The cover goes over a plugged-in electricity meter, holds it in and keeps rain out. Two per box, so 40,000 a year, with one design for left and right.

Datum: cover's centre line, underside of the box, plane of the cover's inner face; z forward.

- Meter axis: y 191. Dome up to 165 across; the opening must be at least 166.4. The meter's base, up to 178 across, reaches z 7 and must be trapped.
- Roof lip: lower edge y 341, inner face z 2.5; roof underside y 354.5.
- Hasp: 32 wide at x 0, top at y 1.5, reaching z 8.
- One side: wall face at x 100.5. Other side: a gutter 16 wide, centred at x 103.5, with the next cover's edge at 104.25.
- A latch turns on a 4 mm rivet at x 33, y 5.

The foot swings out first, by 11 degrees. A meter may carry 334 N, partly through this cover.

The cover must trap a 178 mm base and still lift off over a 165 mm dome, so the opening is 170 mm: 2.5 mm round the dome when shut, an estimated 0.3 when tilted, with 4 mm of steel over the base's edge. A rim stands 8 mm forward to make room for the base. Its wall slopes from 192 to 182 mm, so it can be drawn in one hit, and the opening is pierced afterwards to keep it round.

I use 1.5 mm galvanised steel, powder coated. The panel is 205 mm wide with side flanges 10 mm deep. Their inner faces are at x 101, which clears the wall by 0.5 mm on one side and lets the other flange drip into the gutter.

The top edge is at y 345.5, 4.5 mm behind the roof's lip. At the foot, a notch 34 mm wide fits over the hasp with 1 mm at each side. The rivet's hole is 4.1 mm.

The part in CadQuery (millimetres):

```python
"""Meter cover."""

from math import atan2, tan
import cadquery as cq

HEIGHT = 356
T, R = 1.5, 1.5  # 16 gauge sheet and its inside bend radius
SKIRT = 15
METER_Y = 191
HASP_W = 32
COVER_W = 205
TUCK = 4.5  # a cover's top stands behind the roof's lip by no more than its opening lets it drop over a meter
COVER_FOOT, COVER_TOP, COVER_FLANGE, NOTCH_W, NOTCH_H = -1, HEIGHT - SKIRT + TUCK, 10, HASP_W + 2, 3
OPENING_D, RIM_TOP_D, RIM_FOOT_D, RIM_H = 170, 182, 192, 8  # ANSI C12.7 ringless cover, for a meter's dome up to 165 across
PIVOT_X, PIVOT_Y, RIVET_HOLE = 33, 5, 4.1


def cover_panel(width):
    """A panel with side flanges, a notch that stands on the hasp, and the rivet's hole. Its inner face is z = 0."""
    panel = (
        cq.Workplane("XY", origin=(0, COVER_FOOT, T - COVER_FLANGE))
        .box(width, COVER_TOP - COVER_FOOT, COVER_FLANGE, centered=(True, False, False))
        .edges("|Y and >Z")
        .fillet(R + T)
        .faces("<Z or <Y or >Y")
        .shell(-T)
    )
    notch = cq.Workplane("XY", origin=(0, COVER_FOOT, 0)).box(NOTCH_W, 2 * NOTCH_H, 2 * T)
    rivet_hole = cq.Workplane("XY", origin=(PIVOT_X, PIVOT_Y, 0)).circle(RIVET_HOLE / 2).extrude(2 * T, both=True)
    return panel.cut(notch).cut(rivet_hole)


def rim_form(grow):
    """The room under the cover's rim (grow = 0), or that with the sheet on it (grow = T)."""
    inward = (T - grow) * tan(atan2(2 * RIM_H, RIM_FOOT_D - RIM_TOP_D) / 2)
    foot, top = RIM_FOOT_D / 2 - inward, RIM_TOP_D / 2 - inward
    profile = (
        cq.Sketch()
        .polygon([
            (foot + 3, grow),
            (foot, grow),
            (top, RIM_H + grow),
            (0, RIM_H + grow),
            (0, grow - T),
            (foot + 3, grow - T),
            (foot + 3, grow),
        ])
        .vertices(cq.selectors.NearestToPointSelector((foot, grow, 0)))
        .fillet(3 * T - grow)
        .reset()
        .vertices(cq.selectors.NearestToPointSelector((top, RIM_H + grow, 0)))
        .fillet(T + grow)
        .reset()
    )
    return (
        cq.Workplane("XZ")
        .placeSketch(profile)
        .revolve(360, (0, 0, 0), (0, 1, 0))
        .translate((0, METER_Y, 0))
    )


opening = cq.Workplane("XY", origin=(0, METER_Y, 0)).circle(OPENING_D / 2).extrude(2 * RIM_H, both=True)

cover = cover_panel(COVER_W).union(rim_form(T)).cut(rim_form(0)).cut(opening)

result = cover
```
